- Upright of the railing round a service platform, 11 m above the ground.
- Datum: the platform's floor, a steel sheet 4 mm thick. Under the posts it lies on beams 60 or 70 mm wide; each post stands on its beam's middle line.
- Rails: tube 25 x 45 mm, on edge against the post's side. The knee rail's middle is at 606 mm, the top rail's upper edge at 1,021 mm. At a landing, 35 mm square rails join too, one of them on top of the posts.
- A toe board stands 29 mm from the post's middle.
- One post also carries the hinge of a light gate, 5 kg in all.
- Posts stand up to 840 mm apart. ISO 14122 asks for 300 N per metre of railing, at most 30 mm of give, and a height of 1,100 mm.
- Indoors. 11 per machine, 330 a year.

A person leaning on the railing loads one post with 300 N/m × 0.84 m = 252 N at the top, which makes 277 N m at the floor.

Square tube of 50 x 50 x 4 mm takes this with about 28 MPa, and its top gives 252 × 1,100³ / (3 × 210,000 × 246,000) = 2.2 mm of the 30 allowed. The width suits its neighbours: it stands within the 60 mm beam, and leaves 4 mm to the toe board. Its wall is as thick as the floor sheet, so the two weld evenly. Flat sides let the rails lie against it without notching.

The post is S235 tube, sawn square at both ends and not drilled, so all eleven are alike and can stand either way up.

It is cut to 1,100 mm, the standard's height. Ending flush with a top rail at 1,021 mm, it would leave the railing 79 mm too low. The designers of the top rails and of the gate are therefore asked to raise their upper edges by 79 mm, flush with the post.

A landing's top rail can't stay on top of the posts: it would clear the knee rail under it, whose upper edge is at 578.5 mm, by 1,100 - 578.5 = 522 mm, and the standard allows 500. Its designer is asked to cut it to 490 mm and weld it between the posts, flush with their tops, which leaves 487 mm.

The model, in build123d:

```python
"""Platform post."""

from build123d import *

UP = (0, 0, 1)
RIGHT = (1, 0, 0)
BACK = (0, 1, 0)
WAY = {"X": RIGHT, "Y": BACK, "Z": UP}
CUT = Mode.SUBTRACT
PLAT_Z = 11190
PLAT_DECK = PLAT_Z + 4
PLAT_TOP = 12294  # 1100 above the floor, as ISO 14122 asks
PLAT_POST = 50


def across(axis, level):
    return {"X": Plane.YZ.offset(level), "Y": Plane.XZ.offset(-level), "Z": Plane.XY.offset(level)}[axis]


def box_tube(u, v, wall, lo, hi, axis="Z"):
    """A hollow section with its drawn corners."""
    with BuildSketch(across(axis, lo)) as sketch:
        RectangleRounded(u, v, 1.5 * wall)
        RectangleRounded(u - 2 * wall, v - 2 * wall, wall / 2, mode=CUT)
    extrude(sketch.sketch, hi - lo, dir=WAY[axis])


with BuildPart() as p:
    box_tube(PLAT_POST, PLAT_POST, 4, 0, PLAT_TOP - PLAT_DECK)

result = p.part
```
